This housing carries, covers and stops the robot's left drive wheel, which hangs on a swinging arm. Origin: robot's middle, on the floor; x aft, y outward to the left.

- Chassis: seat at z 18.5, with pilots for 2.6 mm screws at (−63, 99), (44, 93.5) and (58.5, 128). A saddle at z 19 keeps the arm's sleeve from dropping.
- Arm: pivots at x −39.8, z 33, on a 27.8 mm sleeve (y 97 to 101) and a 4 mm pin (y 131 to 141), fitted last. It must drop 30° and no more. When up, its top is flat at z 50.6. A 4.4 mm post stands 24 mm above the pivot, y 121 to 131.
- Wheel: 66 × 16 mm, at x 16, y 110.
- Spring: pulls the arm aft with 13 N at y 134.6, z 57, and needs an anchor near x 22.
- Microswitch, 12.8 × 6.5 × 5.8 mm: reports nearly full drop.

Up to half of a 2.3 kg robot rests on the wheel. Stay below z 65.1, where a rib of the top shell keeps the switch down (x −21, y 116 to 130), and inside y 142. 60,000 a year.

An arm that has to be carried, stopped and sprung calls for one stiff box, open below: an ABS moulding with 2 mm walls, 111.5 × 42.7 mm and up to z 65, with three screw ears.

The arm enters from below. Its sleeve slides into an open notch with a round top of 28 mm in the inner wall, and the pin then follows through a 4.15 mm hole in the outer one.

One tower under the roof does three jobs. Its underside, at z 50.6, stops the raised arm. Its front face catches the post at 30°, which is 24 × sin 30° + 2.2 = 14.2 mm aft of the pivot. It also holds the microswitch upright, with a window for the lever, so switch and stop keep their distance.

The raised tyre reaches z 66, so the roof has an opening of 36 × 18 mm above it. A second, long window lets the spring be hooked on from above. The anchor is a screw through the outer wall into a block under the roof; held on both sides of the spring, it isn't bent like a cantilever. Its head reaches y 142.8, which is 0.8 mm past the limit, but it clears the nearest part, the chassis' 9.6 mm tower at (17, 147.5), by √(3.4² + 4.7²) − 4.8 = 1 mm. To keep the limit, the screw must be changed for one with a flat head, at most 1.3 mm high: the wall's face is at y 140.6 there, and 140.6 + 1.3 = 141.9.

The model, in FreeCAD:

```python
"""Left wheel housing."""

import math
import FreeCAD as App
import Part
from FreeCAD import Vector

WALL = 2
DRAFT = 0.6
PILOT = {2.2: 1.75, 2.6: 2.1, 2.9: 2.3}  # cored holes for thread-forming screws
CLEAR = {2.2: 2.5, 2.5: 2.8, 2.6: 2.9}
PLAY = 0.15
FLOOR = 12
SEAM = 18.5
SWITCH_SIZE = (12.8, 6.5, 5.8)
MODULE = 0.6
PINION_T = 13
CLUSTER_T = 49
STAGE = MODULE * (PINION_T + CLUSTER_T) / 2
CASE_R = 17.6
WHEEL_R = 33
WHEEL_W = 16
WHEEL_Y = 110
AXLE_X = 16
ARM_L = 3 * STAGE
ARM_DROP = 30
PIVOT_X = AXLE_X - ARM_L
HOOK_RISE = 24
HOOK_POST = 4.4
SPRING_Y = 134.6
SPRING_D = 6.5
ANCHOR_X = 22
ANCHOR_Y = (124.2, 130.6)
JOURNAL_D, PIVOT_D = 27.8, 4
HOOD_FRONT, HOOD_REAR, HOOD_IN, HOOD_OUT, HOOD_TOP = -58, 53.5, 98.3, 141, 65
HOOD_SCREWS = ((-63, 99), (44, 93.5), (58.5, 128))
STOP_X = PIVOT_X + HOOK_RISE * math.sin(math.radians(ARM_DROP)) + HOOK_POST / 2
TOWER_SIZE, TOWER_Y = (16.6, 9), 126
DROP_LEVER = 4.6
DROP_SET = 1.3
DROP_X = STOP_X + DROP_SET + SWITCH_SIZE[1] / 2


def polar(r, angle, about=(0, 0)):
    return about[0] + r * math.cos(math.radians(angle)), about[1] + r * math.sin(math.radians(angle))


def outline(*corners, z=0):
    """A closed outline; a corner given as (middle, end) is reached by an arc."""
    here, edges = corners[0], []
    for step in (*corners[1:], corners[0]):
        if isinstance(step[0], tuple):
            middle, end = step
            edges.append(Part.Arc(Vector(*here, z), Vector(*middle, z), Vector(*end, z)).toShape())
            here = end
        elif math.dist(here, step) > 1e-6:
            edges.append(Part.LineSegment(Vector(*here, z), Vector(*step, z)).toShape())
            here = step
    return Part.Wire(edges)


def rect(x0, x1, y0, y1, r=0, z=0):
    if not r:
        return outline((x0, y0), (x1, y0), (x1, y1), (x0, y1), z=z)
    corners = []
    for centre, a in (((x1 - r, y0 + r), -90), ((x1 - r, y1 - r), 0), ((x0 + r, y1 - r), 90), ((x0 + r, y0 + r), 180)):
        corners += [polar(r, a, centre), (polar(r, a + 45, centre), polar(r, a + 90, centre))]
    return outline(*corners, z=z)


def lobes(*circles, z=0):
    """The outline of a band drawn round circles (x, y, r), which are listed anticlockwise."""
    ways = [math.degrees(math.atan2(b[1] - a[1], b[0] - a[0]) - math.acos((a[2] - b[2]) / math.dist(a[:2], b[:2]))) for a, b in zip(circles, circles[1:] + circles[:1])]
    corners = []
    for (x, y, r), come, go in zip(circles, ways[-1:] + ways, ways):
        corners += [polar(r, come, (x, y)), (polar(r, come + (go - come) % 360 / 2, (x, y)), polar(r, go, (x, y)))]
    return outline(*corners, z=z)


def prism(wire, height):
    return Part.Face(wire).extrude(Vector(0, 0, height))


def drafted(x0, x1, y0, y1, z0, z1, r=0):
    """A block from z0 to z1, which narrows toward z1 by the draft."""
    d = abs(z1 - z0) * math.tan(math.radians(DRAFT))
    end = rect(x0 + d, x1 - d, y0 + d, y1 - d, r - d if r else 0, z1)
    return Part.makeLoft([rect(x0, x1, y0, y1, r, z0), end], True, True)


def hole_y(x, z, d, y0, y1):
    return Part.makeCylinder(d / 2, y1 - y0, Vector(x, y0, z), Vector(0, 1, 0))


def hood_notch():
    """The seat of the arm's sleeve, open below, from the side."""
    r = JOURNAL_D / 2 + 0.1
    wire = outline((PIVOT_X - r - 0.3, FLOOR), (PIVOT_X + r + 0.3, FLOOR), (PIVOT_X + r, WHEEL_R), ((PIVOT_X, WHEEL_R + r), (PIVOT_X - r, WHEEL_R)))
    face = Part.Face(wire).rotated(Vector(0, 0, 0), Vector(1, 0, 0), 90)
    return face.translated(Vector(0, HOOD_IN - 1, 0)).extrude(Vector(0, 4, 0))


def switch_seat(inset, z):
    """The outline of the switch's seat and its tag room, drawn in by the inset, with round inner corners."""
    _, height, thick = SWITCH_SIZE
    x0, x1, x2 = DROP_X - height / 2 - 0.1, DROP_X + height / 2 + 0.1, DROP_X + height / 2 + 5.5
    y0, y1 = TOWER_Y - thick / 2 - 0.1, TOWER_Y + thick / 2 + 0.1
    low, high = (x1, TOWER_Y - 1.9), (x1, TOWER_Y + 1.9)
    return outline(
        (x0 + inset, y0 + inset),
        (x1 - inset, y0 + inset),
        polar(inset, 180, low),
        (polar(inset, 135, low), polar(inset, 90, low)),
        (x2 - inset, low[1] + inset),
        (x2 - inset, high[1] - inset),
        polar(inset, 270, high),
        (polar(inset, 225, high), polar(inset, 180, high)),
        (x1 - inset, y1 - inset),
        (x0 + inset, y1 - inset),
        z=z,
    )


def drop_switch_room():
    """The upright switch's seat, the room for its tags behind it, and the window for its lever ahead of it."""
    depth, height, _ = SWITCH_SIZE
    inset = depth * math.tan(math.radians(DRAFT))
    seat = Part.makeLoft([switch_seat(0.001, HOOD_TOP), switch_seat(inset, HOOD_TOP - depth)], True, True)
    window = drafted(STOP_X - DROP_LEVER, DROP_X - height / 2 + 0.3, TOWER_Y - 2.3, TOWER_Y + 2.3, HOOD_TOP, WHEEL_R + CASE_R)
    return [seat, window]


def make_wheel_housing():
    """Built for the right side, and mirrored for the left one, which lies at negative y here; the brief counts y outward."""
    roof, x, y, anchor_z = HOOD_TOP - WALL, STOP_X + TOWER_SIZE[0] / 2 - 0.1, TOWER_Y, WHEEL_R + HOOK_RISE
    p = drafted(HOOD_FRONT, HOOD_REAR, HOOD_IN, HOOD_OUT, SEAM, HOOD_TOP, 4)
    roots = ((HOOD_FRONT + 4, HOOD_IN + 5), (HOOD_SCREWS[1][0], HOOD_IN + 4), (HOOD_REAR - 4, HOOD_SCREWS[2][1]))
    for ear, root in zip(HOOD_SCREWS, roots):
        p = p.fuse(prism(lobes((*ear, 3.8), (*root, 4), z=SEAM), WALL))
    p = p.removeSplitter()
    p = p.cut(drafted(HOOD_FRONT + WALL, HOOD_REAR - WALL, HOOD_IN + WALL, HOOD_OUT - WALL, SEAM, roof, 2))
    for ear in HOOD_SCREWS:
        p = p.cut(Part.makeCylinder(CLEAR[2.6] / 2, WALL, Vector(*ear, SEAM)))
    w = WHEEL_W / 2 + 1
    p = p.cut(prism(rect(AXLE_X - 18, AXLE_X + 18, WHEEL_Y - w, WHEEL_Y + w, 2, roof), WALL))
    p = p.cut(hood_notch())

    # the tower stops the arm both ways and holds the drop switch, which the arm's post trips in the last 3 mm of the wheel's drop
    tower_l, tower_w = TOWER_SIZE
    p = p.fuse(drafted(x - tower_l / 2, x + tower_l / 2, y - tower_w / 2, y + tower_w / 2, roof + 1, WHEEL_R + CASE_R))
    p = p.fuse(drafted(x - 4.5, x - 2.5, HOOD_IN + 1, y - 4, roof + 1, WHEEL_R + CASE_R + 1)).removeSplitter()
    for room in drop_switch_room():
        p = p.cut(room)

    # the window through which the spring is hooked on; its anchor; the pivot hole
    p = p.cut(prism(rect(PIVOT_X - 7, ANCHOR_X + 7, SPRING_Y - SPRING_D / 2 - 0.3, SPRING_Y + SPRING_D / 2 + 0.2, 1, roof), WALL))
    p = p.fuse(drafted(ANCHOR_X - 2.4, ANCHOR_X + 2.4, *ANCHOR_Y, roof + 1, anchor_z - 2.8)).removeSplitter()
    p = p.cut(hole_y(ANCHOR_X, anchor_z, PILOT[2.6], ANCHOR_Y[0] - 1, SPRING_Y))
    p = p.cut(hole_y(ANCHOR_X, anchor_z, CLEAR[2.5], SPRING_Y, HOOD_OUT))
    p = p.cut(hole_y(PIVOT_X, WHEEL_R, PIVOT_D + PLAY, HOOD_OUT - 3, HOOD_OUT))
    return p.removeSplitter().mirror(Vector(0, 0, 0), Vector(0, 1, 0))


result = make_wheel_housing()
Part.show(result)
```
